Three plug-in modules slide into a rack shelf over the front edge of its thin steel floor. That edge needs stiffening, and the modules need something to ride on and latch to.

Datum: middle of the shelf's rear lower edge; x to the rear, y to the left seen from the front, z up; mm.

- Floor: 1.21 thick, front edge x −305, free back to x −195 except at the three module guides, which stand on it from x −254.5 back and on this part ahead of that. Side walls: inner faces y ±217.79, inside bend radius 0.8.
- Modules: 40.6 high, 1.5 kg each, centred on y −63.5, 40.9 and 145.3; tops below z 43.4.
- Each module's hook, 5 long and 10 wide, drops to z 0.5; front face x −292, middle 30 to the −y side of the module's.
- Each module's toe slides under this part, up to z 1.01, in a notch in the floor's front edge, 28 wide and 6 deep.
- Guide tenons, 10 × 1.9, pass through at x −285, y −11.3, 93.1 and 197.5.
- A cover's foot stands on this part, and its M3 screw passes up at x −285, y −123.
- Another unit lies 0.9 below.
- 2,000 a year.

The modules leave 43.4 − 40.6 = 2.8 mm for floor and sill together. A 1.52 mm steel strip brings the riding face to 2.73 mm.

About half the modules' weight, 22 N, rests here. Welded to the floor over 50 mm of depth, the strip has I = 50 × 2.73³/12 = 85 mm⁴. Over 438 mm, with the weight between y −114 and 196 where the modules stand, that sags 0.35 mm with fixed ends and 1.64 mm with free ones. The truth lies between, so the 0.9 mm gap must be tested. The floor alone would sag 11 times as far.

The strip is flat, punched on a turret, welded to the floor and then nickel plated with it. It stops 0.6 mm short of the walls' bends. Hook slots of 6 × 12 mm leave 0.6 mm in front of the hook and 1 mm each side. Tenon slots are 10.6 × 2.2 mm. A 2.5 × 16 mm slot in each bay takes a plug weld beside the spot welds. The front edge stays plain, so the toes pass beneath it.

The part in CadQuery (millimetres):

```python
"""Sill."""

import cadquery as cq

T, R = 1.21, 0.8  # 18 gauge sheet, inside bend radius
B = T + R  # from a bend's outer corner to the flat
HALF = 219
FRONT = -305
SILL_T, SILL_END, PLUG_WELD = 1.52, -255, (-291, 18.5)  # the sill doubles the floor's front edge
FLOOR = T + SILL_T  # the modules ride on the sill and on runners of its height
CLEAR = 3.8
FEET, FOOT_Y = [(-285, FLOOR), (-105, T)], -123  # x of each screw, and the level that its foot stands on
PITCH = 104.4
GUIDE_T = 1.9
BAYS = [-63.5 + k * PITCH for k in range(3)]
GUIDES = [y + PITCH / 2 for y in BAYS]
TENONS, TENON = (-285, -185, -85), 10
HANDLE_Y = -30
HOOK_X = -292

sill = (
    cq.Workplane("XY", origin=(0, 0, T))
    .moveTo((FRONT + SILL_END) / 2, 0)
    .rect(SILL_END - FRONT, 2 * (HALF - B - 0.6))
    # Latch seats, and slots for the guides' tenons
    .pushPoints([(HOOK_X + 2.4, y + HANDLE_Y) for y in BAYS])
    .rect(6, 12)
    .pushPoints([(TENONS[0], y) for y in GUIDES])
    .rect(TENON + 0.6, GUIDE_T + 0.3)
    .pushPoints([(PLUG_WELD[0], y + PLUG_WELD[1]) for y in BAYS])
    .rect(2.5, 16)
    .pushPoints([(FEET[0][0], FOOT_Y)])
    .circle(CLEAR / 2)
    .extrude(SILL_T)
)

result = sill
```
